- Closes a belt drive on the left flank of a welding robot's wrist fork. Dust and splash must stay out, and a fitter removes it on site to reach the belt.
- Datum: wrist axis on the fork's flat outer face; x forward, z up, height outward.
- The face is 115 high and round at the axis, and runs back to x −373. Its top edge rises to z 84.7, and its bottom edge is hollowed up to z −17.7 at x −192.
- M4 threads at (−356, 0), (−360, 64), (−182, 70), (−182, −9), (−62, 55), (−62, −32), (49, 0).
- Large pulley at the datum: 82 diameter up to height 12.9, with a 22 hub up to 14.5.
- Motor pulley at (−263, 50): 27 diameter, up to 14.5.
- Seal: rubber sheet, 1 thick, squeezed to 0.8.
- It faces the workpieces, so every millimetre outward counts. Expect knocks and spatter.
- 1,500 a year.

The cover should stand out as little as it can, yet survive being hit. I cast it in A356 with a 3.5 mm wall, 4 mm at the sides, and put its outside 18 mm from the fork's face.

The general inner face is then at 14.5 mm, exactly where both hubs end. So I mill a 34 mm round relief over each hub, leaving 2.3 mm of metal and 1.2 mm of clearance. Thinning only those two spots costs less strength than a thinner wall, and less width than a taller cover.

The seven screws run through bosses that grow from the side wall, so the rim stays wide round each hole and presses the rubber there too. Their heads are sunk 5 mm, out of the way of fixtures.

The sides have 3° of draft, which also lets parts slide off, and the outer edge is rounded 6 mm. After casting, the rim is faced flat for the seal.

The part in CadQuery (millimetres):

```python
"""Left cover. The brief's datum lies at (1082, 77, 0) here, and height outward is +y."""

import math
import cadquery as cq

REACH = 1082  # x of the wrist axis
M4_CLEAR, M4_SINK = 4.5, 8


def hull(circles, y, inset=0):
    """A wire of lines that touch the circles (x, z, r) in turn, anticlockwise; a negative r is a hollow."""
    discs = [(cq.Vector(x, y, z), r - inset) for x, z, r in circles]
    lines = []
    for (a, ra), (b, rb) in zip(discs, discs[1:] + discs[:1]):
        way, lean = (b - a).normalized(), (ra - rb) / (b - a).Length
        out = way * lean + cq.Vector(way.z, 0, -way.x) * math.sqrt(1 - lean * lean)
        lines.append((a + out * ra, b + out * rb))
    edges = []
    for (start, end), (following, _) in zip(lines, lines[1:] + lines[:1]):
        edges += [cq.Edge.makeLine(start, end), cq.Edge.makeTangentArc(end, end - start, following)]
    return cq.Wire.assembleEdges(edges)


def slab(circles, y, height, inset=0, draft=0):
    """The hull of the circles, raised from y with a draft."""
    lean = height * math.tan(math.radians(draft))
    wires = [hull(circles, y, inset), hull(circles, y + height, inset + lean)]
    return cq.Workplane(obj=cq.Solid.makeLoft(wires, True))


def nearest(wire, point):
    """The point of a wire of lines and arcs that lies nearest to a point."""
    vertex = cq.Vertex.makeVertex(*point.toTuple())
    edge = min(wire.Edges(), key=lambda e: e.distance(vertex))
    if edge.geomType() == "LINE":
        start, way = edge.startPoint(), edge.tangentAt(0)
        return start + way * (point - start).dot(way)
    centre = edge.arcCenter()
    return centre + (point - centre).normalized() * edge.radius()


BELT_PITCH = 5  # HTD 5M, 9 wide


def belt_span(length, teeth_a, teeth_b):
    """Distance between two pulleys under a belt of that length."""
    free = length - BELT_PITCH * (teeth_a + teeth_b) / 2
    return (free + math.sqrt(free ** 2 - 2 * (BELT_PITCH * (teeth_a - teeth_b) / math.pi) ** 2)) / 4


T_COVER = 95
T_SIDE = 77
TIP = 57
COVER = [(REACH, 0, TIP), (800, -816, 900), (740, 58, 26), (740, 9, 26), (890, -397, -380)]
COVER_WALL, RIM_STOCK = 3.5, 2
GASKET_FITTED = 0.8
RELIEF, RELIEF_WALL = 34, 2.3  # milled into a cover over each pulley's hub
SMALL_TEETH = 15
T_PULLEY_TEETH = 50
T_BELT = 700
WRIST_MOTOR_Z = 50
T_MOTOR_X = REACH - math.sqrt(belt_span(T_BELT, SMALL_TEETH, T_PULLEY_TEETH) ** 2 - WRIST_MOTOR_Z ** 2)
COVER_SPOTS = [(726, 0), (722, 64), (900, 70), (900, -9), (1020, 55), (1020, -32), (REACH + 49, 0)]
SINK_DEPTH = 5


def cover_casting(outer, face):
    """A side cover between those two y, with stock on its rim: its skin and its room."""
    rim, depth = face - RIM_STOCK, outer - face + RIM_STOCK
    skin = slab(COVER, rim, depth, draft=3).faces(">Y").edges().fillet(6)
    room = slab(COVER, rim, depth - COVER_WALL, COVER_WALL + 0.5, 3).faces(">Y").edges().fillet(3)
    edge = hull(COVER, 0)
    for x, z in COVER_SPOTS:  # bosses that grow from the wall
        foot = nearest(edge, cq.Vector(x, 0, z))
        room = room.cut(slab([(x, z, 5), (foot.x, foot.z, 7)], rim, depth, draft=-3))
    return skin, room


T_RELIEFS = [(REACH, 0), (T_MOTOR_X, WRIST_MOTOR_Z)]

rim = T_SIDE + GASKET_FITTED
skin, room = cover_casting(T_COVER, rim)
stock = cq.Workplane("XZ", origin=(925, rim, 0)).rect(600, 400).extrude(RIM_STOCK + 1)
relief_cuts = (
    cq.Workplane("ZX", origin=(0, rim, 0))
    .pushPoints([(z, x) for x, z in T_RELIEFS])
    .circle(RELIEF / 2)
    .extrude(T_COVER - rim - RELIEF_WALL)
)
cover = skin.cut(room).cut(stock).cut(relief_cuts)

screw_cuts = (
    cq.Workplane("ZX", origin=(0, T_COVER, 0))
    .pushPoints([(z, x) for x, z in COVER_SPOTS])
    .circle(M4_SINK / 2)
    .extrude(-SINK_DEPTH)
)
screw_holes = (
    cq.Workplane("ZX", origin=(0, T_COVER, 0))
    .pushPoints([(z, x) for x, z in COVER_SPOTS])
    .circle(M4_CLEAR / 2)
    .extrude(T_SIDE - T_COVER)
)

result = cover.cut(screw_cuts).cut(screw_holes)
```
